A soft-pouch lithium battery, 170 × 65 mm underneath and 1.15 kg, must not rest on bare metal or screw heads in an aircraft that pulls 3 g. Its tray is 67 mm wide between the sides, with 1 mm inner bend radii. The tray's floor reaches from 83 mm behind the middle of the pack to 81 mm ahead, and is only 59 mm wide over its last 6 mm behind and 14 mm ahead. Two hook-and-loop straps, 20 mm wide, are drawn tight round tray and pack. Measured from the middle of the pack, the tray has openings of 44 × 34 mm at 40 mm behind and 28 mm ahead. Four screw heads, 5.5 mm across and 2.4 mm high, stand 73 mm behind and 61 mm ahead, 20 mm to each side. End stops are 172 mm apart, and up to 6 mm of height is free under the pack. Twelve are needed a year.

The screw heads set the thickness. They stand 2.4 mm proud, so a 4 mm sheet of foam with 8 mm holes round them keeps the pouch 1.6 mm above the heads before the foam gives.

At 3 g the pack presses with 34 N. The foam has about 7,600 mm² left after its cut-outs, of which some 7,200 mm² lie on the tray's floor, so it sees 4.7 kPa. The straps add to that: a pull of 10 N in each would press the pack down with another 40 N, which makes 10 kPa in all. How far the foam sinks at 3 g with the straps drawn tight has to be measured on the chosen grade, because the 1.6 mm must not be used up.

The pad is 170 mm long, which leaves 1 mm to each end stop. It is 63 mm wide, 2 mm short of each side of the tray, so it lies flat inside the bends. Two openings repeat those of the tray, with 8 mm corners. All of it is one flat outline, laser cut without a die.

CAD program (CadQuery, mm):

```python
"""Battery cushion. Foam between the tray and the pack's soft pouch.

x points forward, with the middle of the pack at x = 215; z = 0 is the top of the tray's floor.
"""

import cadquery as cq

BATTERY = (170, 65, 52)
BATTERY_X = 215
TRAY_RIBS, TRAY_SCREW_Y = (142, 209, 276), 20
TRAY_SCREWS = [(x, y) for x in TRAY_RIBS[::2] for y in (-TRAY_SCREW_Y, TRAY_SCREW_Y)]
CUSHION_T = 4
STRAPS = (175, 243)
TRAY_SLOTS = [(x, 0) for x in STRAPS]
TRAY_SLOT = (44, 34)

slots = (
    cq.Workplane("XY")
    .pushPoints(TRAY_SLOTS)
    .rect(*TRAY_SLOT)
    .extrude(CUSHION_T)
    .edges("|Z")
    .fillet(8)
)
screws = cq.Workplane("XY").pushPoints(TRAY_SCREWS).circle(4).extrude(CUSHION_T)

cushion = (
    cq.Workplane("XY")
    .center(BATTERY_X, 0)
    .rect(BATTERY[0], BATTERY[1] - 2)
    .extrude(CUSHION_T)
    .edges("|Z")
    .fillet(4)
    .cut(slots)
    .cut(screws)
)

result = cushion
```
